This part stands on a track carriage and carries a whole robot on its vertical first axis. Datum: that axis and the carriage's top; x forward, y left, in mm.

- Carriage: eight M20 bolts at x 310, y ±180; 240, ±250; −195, ±250; −265, ±180.
- Reducer's fixed flange, resting at z 200: pilot 330, fifteen M16 threads on a 276 circle, in three groups of five, 18° apart, centred on 0°, 120° and 240°. Its case, 380 across, turns above z 210. Screw heads pass at z 253, out to radius 215.
- Cable pipe, 100 across, in the middle; its cables leave rearward.
- Connector box at x −371: M8 at y ±116, z 20 and 190.
- Stop bar, 40 square, on a 20 pin at x 0, z 80, y about −270. It swings 22.5° each way and takes 35 kN.
- Stop's cover, which holds the pin's outer end: M12 at x ±54, z 72; ±82, 150; ±119, 229.
- Earth screw in the rear face: M6 at y 60, z 182.
- Carriage's locating pins, 8 across: x −150 and 175, y ±268.
- Zero gauge for the first axis: a 5 pin that enters the left side at x 0, z 228.

Tipping moment is about 12 kN·m. Expect grit and splashes. 1,000 a year.

The part has to join a wide bolt pattern to a round flange 200 mm up, with cables passing through the middle. A hollow iron casting does that in one piece, and sand moulds suit 1,000 a year.

A cored ring with sloping sides joins the foot, 36 thick, to a deck 30 thick. The reducer's screws go in from below the deck. The anchor bolts clamp on seats 40 above the carriage. Four bolts on each side, 430 apart on average, share the tipping moment: 12,000 / 0.43 / 4 = 7 kN each on average. The bolts farthest out take more, and the arm also points across the corners: there the worst bolt takes 12 × √((0.2175 / 0.520)² + (0.25 / 0.380)²) = 9.4 kN, where 0.520 and 0.380 m² are the sums of the eight bolts' squared distances from their middle, along x and y.

A collar rises round the turning case to z 246, 7 under the passing screw heads, and shields the gap from grit. It also makes a trough, so four 8 mm holes drain the deck. They drain into the hollow where the cables run. The notch in the foot's front edge ends 60 short of the hollow, and alone would leave the water standing there, so a channel 12 wide and 6 deep in the foot's underside leads it from the hollow to that notch.

The stop bar lies in a pocket 42 deep in the right flank. The pocket's walls lean with the bar's two end positions, and round seats hold soft plugs for it to land on. A tunnel leads the cables to the rear face. Machined faces carry 3 of stock.

The part in CadQuery (millimetres):

```python
"""Base."""

import math
import cadquery as cq

STOCK = 3  # on cast faces that are machined
LEAD_IN = 0.5
UNDERSIZE = 0.02  # of a hole that holds its pin or shaft by grip alone
PITCH = {6: 1, 8: 1.25, 12: 1.75}
CLEAR = {16: 17.5}
DRILL_POINT = 140


def polar(r, angle, at=(0, 0)):
    return at[0] + r * math.cos(math.radians(angle)), at[1] + r * math.sin(math.radians(angle))


def ring(d, count, start=0):
    return [polar(d / 2, start + 360 * k / count) for k in range(count)]


def groups(d, n, step):
    """Three groups of bolts, between a reducer's three crankshafts: circle, bolts, degrees between them."""
    return [polar(d / 2, 120 * g + step * (k - (n - 1) / 2)) for g in range(3) for k in range(n)]


def grid(us, vs):
    return [(u, v) for u in us for v in vs]


def oblong(u0, u1, v0, v1, r=0):
    return [(u0, v0, r), (u1, v0, r), (u1, v1, r), (u0, v1, r)]


def both_sides(half):
    return half + [(-x, *rest) for x, *rest in half[::-1]]


def spot(side, level, u=0, v=0):
    return {"x": (level, u, v), "y": (u, level, v), "z": (u, v, level)}[side[-1]]


def way(side):
    return spot(side, -1 if side[0] == "-" else 1)


def across(axis, level):
    return cq.Workplane({"x": "YZ", "y": "XZ", "z": "XY"}[axis], origin=spot(axis, level))


def outline(workplane, corners):
    """A closed wire through corners (u, v) or (u, v, radius)."""
    points, runs = [cq.Vector(c[0], c[1]) for c in corners], []
    for k, (p, c) in enumerate(zip(points, corners)):
        if len(c) > 2 and c[2]:
            a = (points[k - 1] - p).normalized()
            b = (points[(k + 1) % len(points)] - p).normalized()
            half = math.acos(a.dot(b)) / 2
            reach = c[2] / math.tan(half)
            middle = p + (a + b).normalized() * (c[2] / math.sin(half) - c[2])
            runs.append([p + a * reach, middle, p + b * reach])
        else:
            runs.append([p])
    last = runs[0][0]
    wire = workplane.moveTo(last.x, last.y)
    for run in runs:
        if (run[0] - last).Length > 1e-6:
            wire = wire.lineTo(run[0].x, run[0].y)
        if len(run) == 3:
            wire = wire.threePointArc((run[1].x, run[1].y), (run[2].x, run[2].y))
        last = run[-1]
    return wire.close()


def slab(axis, a, b, corners):
    return outline(across(axis, a), corners).extrude(a - b if axis == "y" else b - a)


def boss(axis, a, b, d, at=(0, 0)):
    return across(axis, a).moveTo(*at).circle(d / 2).extrude(a - b if axis == "y" else b - a)


def barrel(profile, at=(0, 0)):
    """Revolves a profile of (radius, level) or (radius, level, corner radius) about a vertical axis."""
    return outline(cq.Workplane("XZ", origin=(*at, 0)), profile).revolve(360, (0, 0, 0), (0, 1, 0))


def pad(root, top, d, at, r):
    """Round cast boss with 5 degrees of draft."""
    return barrel([(0, root), (d / 2 + (top - root) * math.tan(math.radians(5)), root), (d / 2, top, r), (0, top)], at)


def fit_seat(floor, mouth, d):
    r, edge = d / 2, mouth - math.copysign(LEAD_IN, mouth - floor)
    return barrel([(0, floor), (r, floor), (r, edge), (r + LEAD_IN, mouth), (0, mouth)])


def drill(side, level, at, d, depth, head=None):
    r = d / 2
    wide, deep = head or (d, 0)
    step = [(wide / 2, -deep), (r, -deep)] if deep else []
    tip = depth + r / math.tan(math.radians(DRILL_POINT / 2))
    bore = (
        cq.Workplane("XZ")
        .polyline([(0, 0), (wide / 2, 0), *step, (r, -depth), (0, -tip)])
        .close()
        .revolve(360, (0, 0, 0), (0, 1, 0))
        .val()
    )
    x_dir = (0, 1, 0) if side[-1] == "x" else (1, 0, 0)
    return cq.Compound.makeCompound(
        [bore.moved(cq.Location(cq.Plane(spot(side, level, *p), x_dir, way(side)))) for p in at]
    )


def tapped(side, level, at, size, depth):
    return drill(side, level, at, size - PITCH[size], depth + 3 * PITCH[size], (size, depth))


J1_CARRIER_D = 330
J1_OUT_BOLTS = groups(276, 5, 18)
FOOT = [(350, -230, 20), (350, 230, 20), (290, 290, 20), (-245, 290, 20), (-305, 230, 20), (-305, -230, 20), (-245, -290, 20), (290, -290, 20)]
FOOT_H, DECK_UNDER, DECK, COLLAR = 36, 170, 200, 246
ANCHORS = [(x, s * y) for s in (1, -1) for x, y in ((310, 180), (240, 250), (-195, 250), (-265, 180))]
TUNNEL_END = -371
TUNNEL, TUNNEL_ROOM = oblong(-130, 130, 5, 205, 22), oblong(-118, 118, 22, 188, 50)
BOX_BOLTS = grid([-116, 116], [20, 190])
STOP_FLOOR = -249
STOP_FACE = -291
STOP_PIVOT = (0, 80)
ROCKER_W = 40
ROCKER_SWING = 22.5
ROCKER_PIN = 20
PLUG_D, PLUG_GIVE, PLUG_UP = 30, 4, 155
STOP_PLUGS = [polar((ROCKER_W + PLUG_D) / 2, 90 + s * (ROCKER_SWING + 90), polar(PLUG_UP, 90 + s * ROCKER_SWING, STOP_PIVOT)) for s in (1, -1)]
STOP_BOLTS = [(s * x, z) for s in (1, -1) for x, z in ((54, 72), (82, 150), (119, 229))]


def pocket_wall(z):
    swing = math.radians(ROCKER_SWING)
    return (z - STOP_PIVOT[1]) * math.tan(swing) + (ROCKER_W / 2 + PLUG_GIVE) / math.cos(swing)


STOP_BOSS = both_sides([(72, 30), (72, 72, 30), (138, 216, 30), (138, COLLAR - 2, 12)])
STOP_POCKET = both_sides([(pocket_wall(105), 44, 13), (pocket_wall(105), 105, 13), (pocket_wall(280), 280, 13)])
BASE_EARTH = (60, 182)

# cast outside
skin = (
    outline(across("z", -STOCK), FOOT)
    .extrude(FOOT_H + STOCK, taper=3)
    .union(slab("y", STOP_FACE - STOCK, -170, STOP_BOSS))
    .cut(boss("z", DECK, COLLAR, 430))
    .union(barrel([(0, 30), (284, 30), (282, FOOT_H + 2), (256, 44, 25), (230, 125, 150), (226, COLLAR, 6), (202, COLLAR, 4), (198, DECK + 4 + STOCK, 4), (0, DECK + 4 + STOCK)]))
)
for p in ANCHORS:
    skin = skin.union(pad(30, FOOT_H + 8, 58, p, 2))
skin = skin.union(slab("x", TUNNEL_END - STOCK, -185, TUNNEL))

# cast hollow
room = (
    barrel([(0, -20), (248, -20), (240, 30, 30), (213, 120, 100), (210, DECK_UNDER - STOCK, 20), (46, DECK_UNDER - STOCK), (46, 230), (0, 230)])
    .union(slab("x", TUNNEL_END - 30, -236, TUNNEL_ROOM))
    .union(slab("x", -240, -150, oblong(-90, 90, 20, 150, 30)))
    .cut(boss("x", TUNNEL_END - STOCK, TUNNEL_END + 26, 24, BASE_EARTH))
    .cut(boss("y", STOP_FLOOR, -212, 50, STOP_PIVOT))
    .union(slab("y", STOP_FACE - 10, STOP_FLOOR - STOCK, both_sides([(pocket_wall(105) - STOCK, 50, 10), (pocket_wall(105) - STOCK, 107), (pocket_wall(COLLAR) - STOCK, COLLAR + 2)])))
)

casting = skin.cut(room)

# machined faces and seats
cuts = [
    slab("z", 0, -STOCK, oblong(-350, 395, -335, 335, 40)),  # mounting face
    boss("z", DECK_UNDER, DECK_UNDER - STOCK, 320),  # deck underside
    fit_seat(DECK + 8, DECK_UNDER, 100),  # cable pipe seat
    slab("z", 18, 0, oblong(305, 380, -28, 28, 11)),  # notch
    slab("z", 6, 0, oblong(235, 312, -6, 6)),  # lets the deck's water out of the hollow into the notch
    boss("z", DECK + 4, DECK + 4 + STOCK, 384),  # deck
    fit_seat(DECK, DECK + 4, J1_CARRIER_D),  # J1 carrier pilot
    slab("x", TUNNEL_END, TUNNEL_END - STOCK, oblong(-175, 175, -40, 250, 40)),  # connector box face
    slab("y", STOP_FACE, STOP_FACE - STOCK, oblong(-180, 180, 0, 290, 40)),  # J1 stop face
    slab("y", STOP_FLOOR, STOP_FACE, STOP_POCKET),  # J1 stop pocket
    *[boss("y", STOP_FLOOR, STOP_FACE, PLUG_D, p) for p in STOP_PLUGS],  # plug seats
]

# holes
cuts += [
    drill("+z", DECK, J1_OUT_BOLTS, CLEAR[16], DECK - DECK_UNDER + 1),  # J1 carrier
    drill("+z", FOOT_H + 8, ANCHORS, 24, FOOT_H + 9, head=(44, 4)),  # anchor bolts M20
    drill("-z", 0, grid([-150, 175], [-268, 268]), 8, FOOT_H + 3),  # locating pins
    drill("+z", DECK + 4 + STOCK, ring(354, 4, 45), 8, DECK - DECK_UNDER + 14),  # drains
    tapped("-x", TUNNEL_END, BOX_BOLTS, 8, 16),  # connector box
    tapped("-x", TUNNEL_END, [BASE_EARTH], 6, 13),  # earth
    drill("-y", STOP_FLOOR, [STOP_PIVOT], ROCKER_PIN - UNDERSIZE, 40),  # J1 stop pin
    tapped("-y", STOP_FACE, STOP_BOLTS, 12, 24),  # J1 stop cover
    drill("+y", 228, [(0, 228)], 5, 10),  # zero gauge
]

for tool in cuts:
    casting = casting.cut(tool)

result = casting
```
